Three motor leads, each 1.6 mm across and 6 mm apart in a row, leave the aluminium housing through a slot in its flat top. They need protection from its edges. This part also has to hold back liquid epoxy when the winding beneath it is potted, and later close the slot against the connector box.

Measured down from the flat, the slot has a seat 27 × 9 mm with round ends, 1.5 mm deep. Below it the slot is 24 × 6 mm and opens into the motor at 4.5 mm. The box comes down later with a 0.5 mm rubber gasket, and its underside stops 0.4 mm above the flat. Box and gasket have a window over the leads, 17 × 5 mm, which runs on 9.5 mm wide across the middle of one long side of the seat. Service temperature is about 95 °C, and 10,000 are needed a year.

Sealing round leads and slot at once calls for rubber, so it is compression moulded in NBR with its three holes in place.

The body is 24.4 × 6.4 mm and reaches 3 mm below the flat. Its lower edge is rounded by 0.5 mm to start it in the slot. The holes are 1.3 mm.

These sizes are there to hold back the epoxy, which is poured before the box can press on the rim. A body of 24 × 6 mm and holes of 1.6 mm would be line to line with slot and leads, and nothing would be squeezed. Here the rubber is pressed by 0.2 mm a side in the slot and by 0.15 mm a side on each lead.

The rim does the sealing against the box. It is 1.8 mm thick in a seat of 1.5 mm, so it stands 0.3 mm proud. Rim and gasket together are 2.3 mm and have 1.9 mm of room, so the box squeezes both wherever the gasket lies on the rim. Along the 9.5 mm where the window crosses the rim nothing presses on it, and there the oversize body has to close the slot. The rim measures 26.4 × 8.4 mm, which leaves 0.3 mm all round for the rubber to spread into. Its top is flat, and the mould parts there.

The model, in CadQuery:

```python
"""Lead bushing. Takes the three motor leads through the housing's slot; the box squeezes its rim. z = 0 is the rim's seat."""

import cadquery as cq

LEAD_SLOT_L = 24
LEAD_SLOT_W = 6
BUSHING_RIM, BUSHING_SEAT, BUSHING_RIM_T, BUSHING_DEPTH, LEAD_D, LEAD_PITCH = 1.5, 1.5, 1.8, 3, 1.6, 6
SLOT_SQUEEZE, LEAD_SQUEEZE = 0.2, 0.15  # a side; they hold back the epoxy before the box is on

rim = (
    cq.Workplane("XY")
    .slot2D(LEAD_SLOT_L + 2 * BUSHING_RIM - 0.6, LEAD_SLOT_W + 2 * BUSHING_RIM - 0.6, 90)
    .extrude(BUSHING_RIM_T)
)
plug = (
    cq.Workplane("XY")
    .slot2D(LEAD_SLOT_L + 2 * SLOT_SQUEEZE, LEAD_SLOT_W + 2 * SLOT_SQUEEZE, 90)
    .extrude(BUSHING_SEAT - BUSHING_DEPTH)
    .faces("<Z")
    .edges()
    .fillet(0.5)
)
bushing = (
    rim.union(plug)
    .faces(">Z")
    .workplane(origin=(0, 0, 0))
    .rarray(1, LEAD_PITCH, 1, 3)
    .hole(LEAD_D - 2 * LEAD_SQUEEZE)
)

result = bushing
```
